The maker's data and the laser class need a printed surface on the latch face of a plug-in transceiver. A recess 0.05 mm deep runs across that face, 26.7 mm long and 10.7 mm wide, starting 8.7 mm behind the shoulder that stops on the cage, and open at both long edges, where the lips of a sheet jacket begin 0.05 mm further out. The face slides into a close metal cage at each swap and runs at up to 70 °C; 500,000 are needed a year.

Anything that stands proud would catch on the cage, so the label must be no thicker than the recess is deep. I choose self-adhesive polyester film, 0.05 mm in all, which lies flush and stands 70 °C.

It is 26.5 x 10.5 mm. That leaves 0.1 mm to every edge of the recess, enough to place it without riding up on the ends or reaching the jacket's lips. The corners have a radius of 0.5 mm, because sharp ones lift first when the face rubs. The outline is plain, so a rotary die cuts it from the roll, to ±0.05 mm. A steel-rule die holds only about ±0.25 mm, and a label 26.75 mm long would ride up on the ends of the recess. The largest label from the rotary die, 26.55 x 10.55 mm, leaves 0.075 mm a side, so a camera-guided head must lay it, not a hand.

The model, in CadQuery:

```python
"""Main label. x = 0 is the shoulder that stops on the cage, y = 0 the middle of the latch face, z = 0 the floor of the recess."""

import cadquery as cq

LABEL_T, LABEL_X, LABEL_W = 0.05, (8.8, 35.3), 10.5

label = (
    cq.Workplane("XY")
    .center(sum(LABEL_X) / 2, 0)
    .rect(LABEL_X[1] - LABEL_X[0], LABEL_W)
    .extrude(LABEL_T)
    .edges("|Z")
    .fillet(0.5)
)

result = label
```
